The front cover of a pool cleaner sits on its dirt basket, and the owner pulls both out by it. Take as datum the deck's surface on the centreline, level with the front faces of the basket's screw ears. Four 3.5 mm screws come forward through those ears, 106 mm to each side at 8 mm up and 103 mm at 25 mm up. The basket reaches 42 mm ahead and 58 mm up. Behind, the cover meets a fixed turret along a plane that crosses the deck 26 mm back and leans 43 degrees rearward; there the turret is about 255 mm wide and 85 mm high. In front it frames an oval light panel of 175 x 61 mm, centred 35 mm up. Pulling the basket free takes about 45 N with dirt. Sun, chlorine, 20,000 a year.

The cover is seen first and pulled often, so it is a glossy, tough shell in PC-ABS, 2.5 mm thick. The grade must be black and UV-stabilised, as plain PC-ABS dulls and turns brittle in the sun. 45 N over four screws is 11 N each across the screw. Lifted by the nose, 74 mm ahead of the ears, the cover also tilts: 45 N x 74 mm over the 17 mm between upper and lower screws is 196 N, so each lower screw is pulled with 98 N. Its 7 mm of full thread, 77 mm2 round the outside, holds 770 N even at a cautious 10 MPa of shear.

Its arched section grows steadily from the nose to the turret. That lets the mould open along the cover's length, and the screw bosses, which point to the rear, draw the same way. Each boss is 6.4 mm wide at its mouth, is tied to the side wall by a 2.4 mm rib, and has a hole up to 27 mm deep.

The rear edge is cut to the leaning plane with a 0.4 mm gap to the turret and is rounded by 0.7 mm. The lower edge clears the deck by 0.2 mm. At the front a raised oval frames a recess 6 mm deep with sloping walls. It is open at the back, so the light panel goes in from inside and closes it, with its edge hidden.

The model, in CadQuery:

```python
"""Hood. x points to the rear and z up; the brief's datum lies at (-66, 0, 153)."""

import math
import cadquery as cq

SIDES = (-1, 1)  # left, right
LEAST_DRAFT = 0.55
SKIN = 2.5
BOSS = 7
PILOT = 2.8
DECK_Z = 153
NOSE_X, NOSE_Z, NOSE, NOSE_DEPTH = -140, 188, (182, 68), 6
HOOD_BLEND = 0.7
SEAM_X, SEAM_LEAN = -40, 43  # where the hood's rear edge leaves the deck, and its lean
HOOD_ROWS = [
    (-138, (86, 148), (84.5, 162), (89, 175), (91.5, 188), (88, 203), (76, 216.5), (56, 222), (0, 223)),
    (-118, (97, 148), (95, 162), (99, 176), (99, 190), (93, 207), (79, 220.5), (55, 226.5), (0, 229)),
    (-90, (109, 148), (106, 162), (106.5, 176), (103, 191), (95, 209), (81, 223), (55, 230.5), (0, 233.5)),
    (-60, (121, 148), (116, 162), (112, 176), (105.5, 192), (96.5, 210), (82, 225), (55, 232.5), (0, 235.5)),
    (-35, (130, 148), (123, 162), (115, 177), (107, 192), (97.5, 210), (83, 226), (55, 233), (0, 236.5)),
    (45, (134, 148), (127, 162), (118, 177), (109, 192), (99, 210), (84.5, 227.5), (55, 234.5), (0, 238)),
]
HOOD_SCREW_X, HOOD_SCREWS = -66, [(106, 161), (103, 178)]  # y, z


def post(at, d, height, draft):
    """A round boss or hole that runs forward and narrows from d; a negative draft widens it."""
    end = d / 2 - height * math.tan(math.radians(draft))
    return cq.Workplane(obj=cq.Solid.makeCone(d / 2, end, height, cq.Vector(*at), cq.Vector(-1, 0, 0)))


def slab(x, y, z):
    """A box between two values on each axis."""
    size = (abs(x[1] - x[0]), abs(y[1] - y[0]), abs(z[1] - z[0]))
    return cq.Workplane("XY").box(*size, centered=False).translate((min(x), min(y), min(z)))


def about(middle, size):
    return middle - size / 2, middle + size / 2


def eased(rows, count):
    """Rows at even steps, on curves that pass through the given ones and never overshoot them."""
    flat = [(row[0], *(v for point in row[1:] for v in point)) for row in rows]
    steps = [math.hypot(b[0] - a[0], max(abs(v - u) for u, v in zip(a[1:], b[1:]))) for a, b in zip(flat, flat[1:])]
    rates = [[(v - u) / h for u, v in zip(a, b)] for a, b, h in zip(flat, flat[1:], steps)]
    slopes = [rates[0], *([2 * p * q / (p + q) if p * q > 0 else 0 for p, q in zip(a, b)] for a, b in zip(rates, rates[1:])), rates[-1]]
    for i in range(count):
        s, k = i * sum(steps) / (count - 1), 0
        while k < len(steps) - 1 and s > steps[k]:
            s, k = s - steps[k], k + 1
        t, h = s / steps[k], steps[k]
        r = [(1 + 2 * t) * (1 - t) ** 2 * a + t * (1 - t) ** 2 * h * p + t * t * (3 - 2 * t) * b + t * t * (t - 1) * h * q for a, b, p, q in zip(flat[k], flat[k + 1], slopes[k], slopes[k + 1])]
        yield r[0], list(zip(r[1::2], r[2::2]))


def hood_shell(wall):
    """A symmetric loft through upright arches; wall gives the room inside."""
    sections, knots = [], None
    normal = cq.Vector(1, 0, 0)
    for level, half in eased(HOOD_ROWS, 20):
        points = [cq.Vector(level, u, v) for u, v in half]
        points += [cq.Vector(p.x, -p.y, p.z) for p in points[-2::-1]]
        steps = [b - a for a, b in zip(points, points[1:])]
        ways = [steps[0], *(a.normalized() + b.normalized() for a, b in zip(steps, steps[1:])), steps[-1]]
        if knots is None:
            knots = [sum(step.Length for step in steps[:k]) for k in range(len(points))]
        points = [p + normal.cross(way.normalized()) * wall for p, way in zip(points, ways)]
        sections.append(cq.Wire.assembleEdges([
            cq.Edge.makeSpline(points, parameters=knots),
            cq.Edge.makeLine(points[-1], points[0]),
        ]))
    return cq.Workplane(obj=cq.Solid.makeLoft(sections))


def behind_seam(gap=0):
    """All that lies behind the leaning seam between hood and turret."""
    lean = math.tan(math.radians(SEAM_LEAN))
    return (
        cq.Workplane("XZ")
        .polyline([
            (SEAM_X + gap - 20 * lean, DECK_Z - 20),
            (300, DECK_Z - 20),
            (300, DECK_Z + 150),
            (SEAM_X + gap + 150 * lean, DECK_Z + 150),
        ])
        .close()
        .extrude(200, both=True)
    )


def oval(x, less, depth, taper):
    """The nose's outline at x, smaller all round by less, that narrows over a depth along x."""
    end = less + abs(depth) * math.tan(math.radians(taper))
    return (
        cq.Workplane("YZ", origin=(x, 0, NOSE_Z))
        .slot2D(NOSE[0] - 2 * less, NOSE[1] - 2 * less)
        .workplane(offset=depth)
        .slot2D(NOSE[0] - 2 * end, NOSE[1] - 2 * end)
        .loft(ruled=True)
    )


back = NOSE_X + NOSE_DEPTH
hood = (
    hood_shell(0)
    .cut(behind_seam(-0.5))
    .edges(">X")
    .fillet(HOOD_BLEND)
    .union(oval(NOSE_X + 3, 0.2, -3, 15))
    .cut(hood_shell(SKIN).cut(slab((-150, back), (-150, 150), (140, 250))))
    .cut(oval(NOSE_X, 2.6, NOSE_DEPTH, 20))
)
hood = hood.faces("<X").edges().fillet(HOOD_BLEND)
hood = hood.cut(slab((-150, 60), (-150, 150), (140, DECK_Z + 0.2)))

# bosses for the basket
boss_room, pilot_room = hood_shell(SKIN / 2), hood_shell(SKIN - 0.3)
for s in SIDES:
    for y, z in HOOD_SCREWS:
        at = (HOOD_SCREW_X, s * y, z)
        boss = post(at, BOSS - 0.6, 50, -0.55).union(
            slab((HOOD_SCREW_X - 50, HOOD_SCREW_X), (s * y, s * (y + 14)), about(z, 2.4))
        )
        hood = hood.union(boss.intersect(boss_room))
        hood = hood.cut(post(at, PILOT, 27, LEAST_DRAFT).intersect(pilot_room))

result = hood
```
